Each arm of a drone folds on a hinge that is braked by friction. Disc springs outside the hinge's fork must press on a friction washer inside it, and this part carries their force through the fork's ear.

Measured along the pin from the washer's outer face:

- The ear reaches from 0.2 to 10.5 mm, with a reamed hole of 9.02 mm.
- The pin through the middle is 5.98 mm thick.
- The washer is 14 mm wide with a 6.2 mm bore.
- The springs are 12.5 mm wide with a 6.2 mm bore, and press with about 950 N.
- The part must slide freely as the washers wear.
- Outdoors, wet with spray; 600 a year.

The force must reach the washer and not the ear. So the sleeve is 11 mm long and stands 0.5 mm proud of the ear's outer face. At less than 10.5 mm the springs would rest on the ear and the brake would be lost. The 0.5 mm keeps the springs off the ear as the washers wear.

It slides on both sides: 8.97 mm outside in the 9.02 mm hole, and a 6.03 mm bore on the pin, with 0.05 mm of play each. A short taper at the washer's end helps it into the hole. That end meets the washer on 25 mm², so 950 N presses it with 38 MPa, which 6061 aluminium takes easily. It is turned, reamed and parted from bar in one go.

CAD program (CadQuery, mm):

```python
"""Thrust sleeve. It slides in the fork's far ear, and passes the disc springs' force on to the friction washers."""

import cadquery as cq

PIN_D = 6
THRUST_D = 9
THRUST_L = 11

PIN_BORE = PIN_D + 0.03
THRUST_SECTION = [(PIN_BORE / 2, 0), (THRUST_D / 2 - 0.3, 0), (THRUST_D / 2 - 0.015, 0.5), (THRUST_D / 2 - 0.015, THRUST_L), (PIN_BORE / 2, THRUST_L)]

result = cq.Workplane("XZ").polyline(THRUST_SECTION).close().revolve(360, (0, 0), (0, 1))
```
